A toy's hind leg turns in the chassis on a plastic journal, and this part must stop it from being pulled out. Just behind the inner bearing, the journal has a neck 5 mm across and 1.7 mm long, followed by a 7.85 mm flange; from the journal's axis, the chassis's floor is 4.4 mm below and a circuit board, fitted later, is 7.7 mm above. The leg is pressed outward by a spring of up to 24 N, must survive a 90 N pull and turns 126° against the part, which goes in from above before the board does. Production needs 200,000 a year, two for each toy.

Assembly is from above, so the part is a fork that drops over the neck. It needs no snap or screw: it stands on the chassis's floor, and the board closes the space over it. At 11.9 mm high, it has 0.2 mm of play in all between the two.

The slot is 5.2 mm wide, and its round end is centred on the journal's axis. The plate is 1.5 mm thick, to enter the 1.7 mm neck. At 7.8 mm, it is nearly as wide as the flange. The upper half alone gives about 13 mm² of contact. The spring adds its 24 N to the pull, so 114 N presses with less than 9 MPa.

Acetal slides well on the ABS leg, which turns against it under spring load. The flat outline is injection moulded in one half of the tool. Chamfers at the prongs' tips help it find the neck, and the top corners are rounded.

CAD program (FreeCAD, mm):

```python
"""Keeper. A fork that drops over the neck of a hip's journal and stands on the chassis's floor. About the hip."""

import FreeCAD as App
import Part
from FreeCAD import Vector

WALL, THIN_WALL = 1.5, 1.2
LEAD_IN = 0.3  # chamfers at the prongs' tips
HIP = (48, 9.5)  # the journal's axis in the toy (y, z)
BELLY_Z = 3.6
BAY_TOP = 16
BOARD_Z = BAY_TOP + THIN_WALL
NECK_D = 5
KEEPER_WIDE = 7.8
KEEPER_THICK = 1.5
KEEPER_PLAY = 0.2

low, high, slot = BELLY_Z + WALL + 0.05 - HIP[1], BOARD_Z - 0.15 - HIP[1], NECK_D + KEEPER_PLAY
sides = Part.makePolygon([
    Vector(0, -slot / 2, 0),
    Vector(0, -slot / 2, low),
    Vector(0, -KEEPER_WIDE / 2, low),
    Vector(0, -KEEPER_WIDE / 2, high),
    Vector(0, KEEPER_WIDE / 2, high),
    Vector(0, KEEPER_WIDE / 2, low),
    Vector(0, slot / 2, low),
    Vector(0, slot / 2, 0),
])
arch = Part.Arc(Vector(0, slot / 2, 0), Vector(0, 0, slot / 2), Vector(0, -slot / 2, 0)).toShape()
outline = Part.Wire(sides.Edges + [arch])
keeper = Part.Face(outline).extrude(Vector(KEEPER_THICK, 0, 0))


def corners(shape, z):
    """The edges through the keeper's thickness at height z."""
    return [
        e for e in shape.Edges
        if abs(e.CenterOfMass.x - KEEPER_THICK / 2) < 1e-4 and abs(e.CenterOfMass.z - z) < 1e-4
        and abs(e.Vertexes[0].X - e.Vertexes[-1].X) > KEEPER_THICK / 2
    ]


keeper = keeper.makeChamfer(LEAD_IN, corners(keeper, low))
keeper = keeper.makeFillet(1, corners(keeper, high))

result = keeper
Part.show(result)
```
